One ring anchors the cable in every plug of a fibre patch cord, four to a cord, so 400,000 a year. It must hold 50 N of cable pull without squeezing the fibre.

Zero is the ring's front end, pushed against a 4.0 mm shoulder. A roughened 3.2 mm metal post runs from there to 5.0, with the cable's yarn spread on it. An eyelet stands on the post's end: its flange is 2.5 mm across and 0.2 thick, and its 1.5 mm tube reaches 9.2. The 2.0 mm cable jacket is pushed over that tube up to about 6.0. The buffered fibre runs free inside the eyelet.

A soft boot slides over afterwards. Its bore is 4.0 mm to 5.2, then narrows to 2.9 at 6.2 and stays so to 9.0. Fitting is by hand with a crimp tool.

Two things need clamping at two diameters, so the ring has two steps. The large one closes to a 3.2 mm bore over 5.0 mm of post and traps the yarn. The neck closes to 2.0 mm over the last 3.0 mm and grips the jacket against the eyelet's tube, which takes the squeeze in place of the fibre. A 1.0 mm cone joins them and also traps the eyelet's flange behind the post.

The wall is 0.4 mm. That brings the large step to 4.0 mm outside, flush with the shoulder, and the neck to 2.8, so the boot slides over both.

I use C260 brass, because, once annealed, it stretches and crimps without cracking. At this volume it is cold formed from wire and pierced, with almost no scrap. It is supplied wider than these sizes, with room for yarn and jacket, and crimped to them. The hold on the yarn must be proved by pull tests.

CAD program (FreeCAD, mm):

```python
"""Crimp ring."""

import FreeCAD as App
import Part
from FreeCAD import Vector

BREAK = 0.2  # the outer cone starts this far behind the inner one, which keeps the wall full there
POST_D, POST_L = 3.2, 5.0  # the metal post inside the ring; the yarn lies in its knurl or grooves
RING_WALL, RING_CONE, RING_L, RING_NECK = 0.4, 1.0, 9.0, 2.0


def ring_outline(slack):
    """As crimped; with slack, the wider and thinner ring before crimping."""
    big, small = POST_D / 2 + slack, RING_NECK / 2 + slack
    big_out, small_out = ((r ** 2 + RING_WALL * (2 * (r - slack) + RING_WALL)) ** 0.5 for r in (big, small))
    return [(big, 0), (big_out, 0), (big_out, POST_L + BREAK), (small_out, POST_L + RING_CONE + BREAK),
            (small_out, RING_L), (small, RING_L), (small, POST_L + RING_CONE), (big, POST_L)]


slack = 0.0

points = [Vector(r, 0, z) for r, z in ring_outline(slack)]
profile = Part.Face(Part.makePolygon(points + points[:1]))
result = profile.revolve(Vector(0, 0, 0), Vector(0, 0, 1), 360)
Part.show(result)
```
